A toothed belt on a bench machine is tightened by pushing its idler plate outwards. Please design the fixed abutment that the push comes from.

Take the idler's axle as datum, with x towards the middle of the belt and z up from the underside of the machine plate. The idler plate hangs under that plate on four M5 screws in slots. It is 10 mm thick and 60 mm wide, and its inner edge is at x = 37 in work. For fitting the belt it slides in to x = 46. An M5 hexagon screw, 35 mm long with a lock nut, is to bear on this edge at y = 0, z = −5. The belt runs above, with the middle of its width at z = 18.

The machine plate has M5 threads at x = 56, y = ±23.57. For a drive force of 190 N each belt run needs about 100 N of tension, so the push is 200 N. The place is dry and enclosed. There are two such belts in a machine: 600 a year.

The push is small but must not drift, so I want a long thread and a flat seat. A milled aluminium bar, 12 × 60 × 10 mm, gives both. It starts at x = 50, which leaves 4 mm to the idler plate when that is slid fully in.

The M5 jack thread runs through all 12 mm, 2.4 diameters, at half the bar's thickness. So it meets the middle of the idler plate's edge. The belt pulls 23 mm higher, though, and this couple of 4.6 N m tips the plate's inner edge down as far as its four screws let it. Keep them snug while the jack is turned, and tighten them before the belt runs. The bar's 60 mm matches the idler plate and leaves 6.4 mm from each fixing screw's centre to the end.

Two 5.5 mm holes take the fixing screws. Each leaves 3.25 mm of metal before and behind it, ample for 100 N a screw. The piece needs two set-ups, with the jack's thread done in a jig.

CAD program (CadQuery, mm):

```python
"""Tension block."""

import cadquery as cq

SIDES = (-1, 1)
CLEAR = {3: 3.4, 4: 4.5, 5: 5.5, 6: 6.6, 8: 9, 10: 11}
IDLER_PLATE_W = 60
IDLER_PLATE_T = 10
TENSION_XS = (50, 62)
MOTOR_HOLES = 47.14

TENSION_SCREWS = [(sum(TENSION_XS) / 2, s * MOTOR_HOLES / 2) for s in SIDES]
JACK_SEAT = (TENSION_XS[1], 0, -IDLER_PLATE_T / 2)

block = (
    cq.Workplane("XY", origin=(TENSION_XS[0], 0, -IDLER_PLATE_T))
    .box(TENSION_XS[1] - TENSION_XS[0], IDLER_PLATE_W, IDLER_PLATE_T, centered=(False, True, False))
    .faces(">Z")
    .workplane(origin=(0, 0, 0))
    .pushPoints(TENSION_SCREWS)
    .hole(CLEAR[5])
    .faces(">X")
    .workplane(origin=JACK_SEAT)
    .hole(5)
)

result = block
```
